- A stay between a helicopter's frame and its tail boom, one on each side, that takes load off the boom in hard landings.
- Measured from the rear screw, the front screw lies 248 mm forward, 35 mm lower and 9 mm further outboard.
- Both seats are flat, upright and parallel to the boom. Toward the other screw, the rear seat ends about 3 mm from its own and the front seat about 4 mm. The screws are 2 to 2.2 mm.
- Tension up to 30 N as the tail wheel hits; light compression when it leaves the ground.
- Outdoors, in plain view.
- Two a year.

The two seats are parallel but 9 mm apart sideways, so a straight stay would be forced to bend at its ends. I joggle it: a 2.5 mm rod with a bend of 10 mm radius 16 mm from each eye, so that both ends lie flat on their seats. In side view the eyes are √(248² + 35²) = 250.5 mm apart.

The ends are hammered flat to 1 mm thick and 4.9 wide and drilled 2.3 mm. That saves separate eyes and needs only a hammer and a drill. Beside the hole 2.4 mm² remain, so 30 N gives about 12 MPa. In compression the rod buckles at π² × 70,000 × 1.92/250² = 21 N, enough for a light push. 5052-H32 bends and flattens without cracking, and it is painted.

The part in FreeCAD (millimetres):

```python
"""Boom brace. A rod with both ends hammered flat, about its rear eye: x runs to the front eye, z outboard."""

import math
import FreeCAD as App
import Part
from FreeCAD import Vector

X, Z = Vector(1, 0, 0), Vector(0, 0, 1)
FRAME_Y = 11
FRAME_T = 1
SPACER_L = 8
UPPER_OUT = FRAME_Y + FRAME_T
LOWER_Y = UPPER_OUT + SPACER_L
BRACE_D, BRACE_FRONT, BRACE_REAR, BRACE_FLAT, BRACE_EYE, BRACE_HOLE, BRACE_BEND = 2.5, (-66, -46), (-314, 12, -11), 10, 3, 2.3, 10


def rounded(points, radius, closed=False):
    """Start, middle and end of the arc at each corner."""
    ends, n = [], len(points)
    for k, p in enumerate(points):
        if not closed and k in (0, n - 1):
            ends.append((p, None, p))
            continue
        u, v = ((points[j % n] - p).normalize() for j in (k - 1, k + 1))
        half = u.getAngle(v) / 2
        reach = radius / math.tan(half)
        ends.append((p + u * reach, p + (u + v).normalize() * (radius / math.sin(half) - radius), p + v * reach))
    return ends


def path(points, radius, closed=False):
    """Straight lines through the points, with an arc at each corner."""
    ends, edges, n = rounded(points, radius, closed), [], len(points)
    for k, (a, middle, b) in enumerate(ends):
        if middle is not None:
            edges.append(Part.Arc(a, middle, b).toShape())
        if closed or k < n - 1:
            edges.append(Part.LineSegment(b, ends[(k + 1) % n][0]).toShape())
    return Part.Wire(edges)


FRONT_VIEW = App.Rotation(Vector(1, 1, 1), 120)  # u is y, v is z
BRACE_T = 0.4 * BRACE_D
BRACE_SPAN = math.hypot(BRACE_FRONT[0] - BRACE_REAR[0], BRACE_FRONT[1] - BRACE_REAR[2])
BRACE_RISE = LOWER_Y + FRAME_T - BRACE_REAR[1]
BRACE_POINTS = [Vector(-BRACE_EYE, 0, 0), Vector(16, 0, 0), Vector(BRACE_SPAN - 16, 0, BRACE_RISE), Vector(BRACE_SPAN + BRACE_EYE, 0, BRACE_RISE)]


def flat_section(origin):
    """Outline of the hammered end, across x."""
    corners = [Vector(y * 0.98 * BRACE_D, z * BRACE_T / 2, 0) for y, z in ((-1, -1), (1, -1), (1, 1), (-1, 1))]
    section = path(corners, BRACE_T * 0.45, closed=True)
    section.Placement = App.Placement(origin, FRONT_VIEW)
    return section


def round_section(origin):
    """Outline of the rod, across x."""
    section = Part.Wire([Part.Circle(Vector(0, 0, 0), Z, BRACE_D / 2).toShape()])
    section.Placement = App.Placement(origin, FRONT_VIEW)
    return section


run = BRACE_FLAT + 1.2 * BRACE_D
line = path([BRACE_POINTS[0] + X * run, *BRACE_POINTS[1:3], BRACE_POINTS[3] - X * run], BRACE_BEND)
part = line.makePipeShell([round_section(BRACE_POINTS[0] + X * run)], True, False)

for end, s in ((BRACE_POINTS[0], 1), (BRACE_POINTS[3], -1)):
    flat = Part.Face(flat_section(end)).extrude(X * (s * BRACE_FLAT))
    neck = Part.makeLoft([flat_section(end + X * (s * BRACE_FLAT)), round_section(end + X * (s * run))], True)
    eye = Part.makeCylinder(BRACE_HOLE / 2, 2, end + X * (s * BRACE_EYE) - Z)
    part = part.fuse(neck).fuse(flat).cut(eye)

result = part
Part.show(result)
```
